The fixed magnetic circuit of a 33 kVA, 50 Hz alternator has to carry a three-phase, four-pole winding of 72 turns a phase, each conductor being seven 1.2 mm wires, round a rotor 188 mm in diameter and 210 mm long with a 1 mm air gap. It sits in a steel barrel bored 312 mm against a shoulder; 85 mm from that shoulder four M6 cup-point screws, at 45 degrees to the vertical, bear on its outside. Peak torque is 194 N m, an estimated 0.13 m3/s of cooling air must get past it inside the barrel, and 400 cores a year are planned.

The field alternates at 50 Hz, and solid iron would heat up from eddy currents. The core is therefore a stack of 210 / 0.5 = 420 laminations of M400-50A. At 168,000 a year they justify a stamping die. The stack is welded along its back and ground.

The bore is 190 mm for the 1 mm gap. There are 36 slots, three per pole and phase, with 12 conductors in each. The teeth between them keep a width of 9 mm, so the flux is not squeezed at one end. The slot mouths are 3 mm wide and let the 1.2 mm wires in.

Twelve recesses, 60 mm wide and 13 mm deep, form air ducts against the barrel, about 8,600 mm2 in all; 24 mm of iron remains behind the slots. The screws bear on the lands between them.

The outside is ground to 312.09 mm, a press fit that resists 194 / 0.156 = 1.2 kN at the rim.

The part in CadQuery (millimetres):

```python
"""Stator core. The origin is on its axis, halfway along; the barrel's shoulder is at x = -105, and Z is up."""

import math
import cadquery as cq

STATOR_TIGHT = 0.09
STATOR_D = 312
STATOR_BORE = 190
CORE_L = 210
SLOTS = 36
SLOT_RS = (97.5, 119)
TOOTH_W = 9
AIR_DUCTS, AIR_DUCT = 12, (60, 13)  # between the core and the barrel


def slot_outline(count, radii, tooth):
    """The slot between parallel teeth."""
    inner, outer = ((r, r * math.tan(math.pi / count) - tooth / 2) for r in radii)
    corners = (inner, outer, (outer[0], -outer[1]), (inner[0], -inner[1]))
    return cq.Wire.makePolygon([cq.Vector(x, y, 0) for x, y in corners], close=True)


stock = 0

wide, deep = AIR_DUCT
end = cq.Workplane("YZ", origin=(-CORE_L / 2, 0, 0))

core = end.circle((STATOR_D + STATOR_TIGHT + stock) / 2).circle(STATOR_BORE / 2).extrude(CORE_L)

slot = slot_outline(SLOTS, SLOT_RS, TOOTH_W)
slots = (
    end.polarArray(0, 0, 360, SLOTS)
    .eachpoint(lambda loc: slot.moved(loc), True)
    .extrude(CORE_L)
)
mouths = end.polarArray(STATOR_BORE / 2, 0, 360, SLOTS).rect(8, 3).extrude(CORE_L)
ducts = (
    end.polarArray(STATOR_D / 2, 0, 360, AIR_DUCTS)
    .rect(2 * deep, wide)
    .extrude(CORE_L)
    .edges("|X")
    .fillet(3)
)

result = core.cut(slots).cut(mouths).cut(ducts)
```
